In a drone's line release, a small gearmotor turns a crank that pushes a pin down with up to 62 N. The gearmotor's shaft shouldn't carry that alone. This part supports the crank's free end, a stainless stub 2.94 mm across.

It stands in two facing sockets, one in the case's floor and one in the lid, 21 mm apart from bottom to bottom. Each socket has a straight part 14.2 mm long, is 4.2 mm wide and has round ends. The stub's axis lies 12 mm above the lower socket's bottom, over its middle. The load acts 5.5 mm from the sockets' mid-plane on the motor's side, and the motor's own bearing is 11.5 mm beyond it.

The crank makes one turn a drop, at one turn a second. The room is dry and nobody will oil it. We need 400 a year.

By leverage this support takes 62 × 11.5 / 17 = 42 N, about two thirds of the load. The stub turns slowly and seldom, so a plain hole will do, if the material runs on stainless steel without oil. Acetal does, and the support can then be one piece with no separate bush.

It is a flat plate, milled from acetal: 14 mm wide, 4 mm thick and 21 mm high. Its thickness has 0.1 mm of play a side in the sockets. With the stub in its hole, the square corners lie within the sockets' straight part, so they need no rounding. Floor and lid trap the plate in height, and no screws are needed.

The hole is 3 mm, 12 mm above the foot, and gives the stub 0.06 mm of play. Over nearly 4 mm the pressure is about 42 / (3 × 4) = 3.5 MPa, which is modest for acetal at this speed.

The model, in build123d:

```python
"""Dial steady. The outer bearing of the crank (the dial), which takes most of the pin's force off the gearmotor's shaft."""

from build123d import *

GASKET_FITTED = 1
CASE_TOP = 26.5
CASE_FLOOR = 6.5
DIAL_Z = 18.5
STUB_D = 3
STAND_W = 14
STAND_T = 4


def stand():
    """An upright plate from the case's floor into the lid. The origin is on the stub's axis, 12 mm above the plate's foot; y is up, and z runs along that axis, away from the motor."""
    with BuildPart() as plate:
        with Locations((0, CASE_FLOOR - DIAL_Z)):
            Box(STAND_W, CASE_TOP + GASKET_FITTED - CASE_FLOOR, STAND_T, align=(Align.CENTER, Align.MIN, Align.MIN))
    return plate.part


with BuildPart() as steady:
    add(stand())
    Hole(STUB_D / 2)

result = steady.part
```
